- Job: keep a chain sprocket centred on a barrel that turns inside it whenever an overloaded drive slips.
- Inside: a machined iron barrel, 34.95 mm h8.
- Outside: the sprocket's bore, 41 +0.05/0 mm. The sprocket is at least 7.2 mm wide and is pushed on by hand.
- Ends: two friction rings that clamp the sprocket. They may wear until they stand 2.5 mm closer into the sprocket's width, and must never clamp this piece in use.
- Load: 1.2 kN of chain pull, at 60 rpm for up to 10 seconds.
- No oil or grease may be added, since it would spoil the friction rings.
- 10,000 a year.

With no lubrication allowed from outside, the piece has to carry its own. Sintered bronze holds oil in its pores, and pressing powder gives a short ring with almost no waste.

The rings leave 7.2 - 2.5 = 4.7 mm, so the length is 4.5 mm. The bore is 35 mm, which gives 0.05 mm of play on the largest barrel. The outside is 40.97 mm, just under the smallest sprocket bore, so the sprocket slides on yet stays centred. The wall of 3 mm is thick enough to fill evenly with powder.

Between its chamfers the bore is 3.9 mm long: 1,200 / (35 x 3.9) = 9 MPa, at a rubbing speed of 0.11 m/s. That is acceptable for short slips.

The section has one level, so simple punches will do. Each 0.3 mm chamfer ends in a 0.2 mm land, which spares the punches a feather edge. Bore and outside are brought to size after sintering.

CAD program (build123d, mm):

```python
"""Bush. Each chamfer ends in a land, which spares the punches. Bore and outside carry the stock for sizing."""

from build123d import *

THREAD_D = 35
BUSH_D, BUSH_L = 41 - 0.03, 4.5  # seat for a sprocket bored 41 +0.05/0
BUSH_CHAMFER, BUSH_LAND = 0.3, 0.2
stock = 0

wall, middle = (BUSH_D - THREAD_D) / 2, (BUSH_D + THREAD_D) / 4
with BuildPart() as bush:
    with BuildSketch(Plane.XZ) as section:
        with Locations((middle, BUSH_L / 2)):
            Rectangle(wall - 2 * BUSH_LAND, BUSH_L)
            chamfer(section.vertices(), BUSH_CHAMFER)
            Rectangle(wall + 2 * stock, BUSH_L - 2 * BUSH_CHAMFER)
    revolve(axis=Axis.Z)

result = bush.part
```
